When a child forces a leg of a walking toy, this hub must let the drive slip before the gear teeth break at 0.2 N m, yet it has to pass 13 mN m all day in both directions. It is fixed on a 2 mm square steel shaft and sits inside a cup-shaped gear, which it also carries. From the cup's mouth, the cup's bore is 9.8 mm across and 5.3 mm deep, with eight notches 0.4 mm deep whose flanks rise at 60° on one side and 26° on the other; its floor has a 4.8 mm hole, and the crank that the hub butts against begins at 6.7 mm. Everything is greased. Yearly need: 200,000.

The hub has to be bearing and spring at once, so I mould it in acetal, which is springy and slides well.

Two solid shoes, each 64° long and 4.87 mm in radius, carry the cup with 0.03 mm of play. Between them two arms curve round, 1.1 mm thick and 5.2 mm wide, each with a nose 86° from its root. The noses have the notches' flanks: steep where the drive pulls an arm out of its notch, shallow where it pushes the arm in and so wedges it. That brings both directions to about 0.06 N m, an estimate that moves with friction.

To slip, a nose gives way by 0.39 mm. Taken as a straight beam 6.4 mm long, the arm strains 1.5 × 1.1 × 0.39 / 6.4² = 1.6%. Fillets of 0.5 mm ease its root.

A 4.6 mm journal runs on through the cup's floor to the crank. The 1.94 mm square socket presses onto the shaft.

The model, in FreeCAD:

```python
"""Clutch hub. Two shoes carry the crank gear; two springy arms take the drive from it, and give way when a child forces a leg."""

import math
import FreeCAD as App
import Part
from FreeCAD import Vector


def polar(origin, length, angle):
    return (origin[0] + length * math.cos(math.radians(angle)), origin[1] + length * math.sin(math.radians(angle)))


WHEEL_W = 1.6
SHIFT_PINION_W = 2.9
SQUARE = 2
SOCKET = 1.94
REVERSE_X, FORWARD_ENGAGE, NEUTRAL, REVERSE_ENGAGE = 0, 2.4, 0.6, 1.4
SHIFT_TRAVEL = FORWARD_ENGAGE + NEUTRAL + REVERSE_ENGAGE
FORWARD_X = REVERSE_X + SHIFT_TRAVEL
SHIFT_SPRING_X = FORWARD_X + WHEEL_W + SHIFT_PINION_W
CRANK_GEAR_X = SHIFT_SPRING_X - FORWARD_ENGAGE
CLUTCH_R, CLUTCH_W, CLUTCH_ARM_T, CLUTCH_SHOE, CLUTCH_ARM, CLUTCH_HUB_D, CLUTCH_CUP_D = 4.9, 5.2, 1.1, 64, 90, 4.6, 12.8  # greased, it slips at about 0.06 N m either way; the teeth bear 0.2
CLUTCH_ARM_TIP, CLUTCH_FILLET = 18, 0.5  # an arm runs on so many degrees past its nose
DETENT_H = 0.4
DETENT_FLANKS = (60, 26)
BOX_BOSS_X = 13.2


def square(width, z):
    w = width / 2
    return Part.makePolygon([Vector(-w, -w, z), Vector(w, -w, z), Vector(w, w, z), Vector(-w, w, z), Vector(-w, -w, z)])


def square_socket(mouth, floor):
    way = math.copysign(1, floor - mouth)
    lead_in = Part.makeLoft([square(SOCKET + 0.6, mouth), square(SOCKET, mouth + way * 0.3)], True, True)
    bore = Part.makeBox(SOCKET, SOCKET, abs(floor - mouth), Vector(-SOCKET / 2, -SOCKET / 2, min(mouth, floor)))
    return bore, lead_in


def detent(tip, base):
    """A nose or notch of the clutch on +X, from its tip back to that radius."""
    steep, shallow = (0.1 + (tip - base) / math.tan(math.radians(flank)) for flank in DETENT_FLANKS)
    points = [Vector(base, -steep, 0), Vector(tip, -0.1, 0), Vector(tip, 0.1, 0), Vector(base, shallow, 0)]
    return Part.Face(Part.makePolygon(points + points[:1])).extrude(Vector(0, 0, CLUTCH_W))


outside, top = CLUTCH_R - 0.1, BOX_BOSS_X - CRANK_GEAR_X
root = 4 - CLUTCH_ARM


def sector(inner, outer, start, arc):
    solid = Part.makeCylinder(outer, CLUTCH_W, Vector(0, 0, 0), Vector(0, 0, 1), arc)
    solid = solid.cut(Part.makeCylinder(inner, CLUTCH_W))
    return solid.rotated(Vector(0, 0, 0), Vector(0, 0, 1), start)


shoe = sector(SQUARE, CLUTCH_R - 0.03, root - CLUTCH_SHOE, CLUTCH_SHOE)
arm = sector(outside - CLUTCH_ARM_T, outside, root, CLUTCH_ARM_TIP - root)
nose = detent(CLUTCH_R + DETENT_H - 0.01, outside - 0.3).common(sector(SQUARE, CLUTCH_CUP_D / 2, root, CLUTCH_ARM_TIP - root))
side = [shoe, arm, nose]
other_side = [s.rotated(Vector(0, 0, 0), Vector(0, 0, 1), 180) for s in side]
hub = Part.makeCylinder(CLUTCH_HUB_D / 2, CLUTCH_W).multiFuse(side + other_side).removeSplitter()

# inner corners where the arms leave the shoes
corners = [Vector(*polar((0, 0), way * (outside - CLUTCH_ARM_T), root), CLUTCH_W / 2) for way in (1, -1)]
hub = hub.makeFillet(CLUTCH_FILLET, [e for e in hub.Edges if any((e.CenterOfMass - c).Length < 0.01 for c in corners)])

hub = hub.fuse(Part.makeCylinder(CLUTCH_HUB_D / 2, top - CLUTCH_W, Vector(0, 0, CLUTCH_W)))
hub = hub.makeChamfer(0.2, [e for e in hub.Edges if e.CenterOfMass.z > top - 0.01])
for tool in square_socket(top, 0):
    hub = hub.cut(tool)

result = hub
Part.show(result)
```
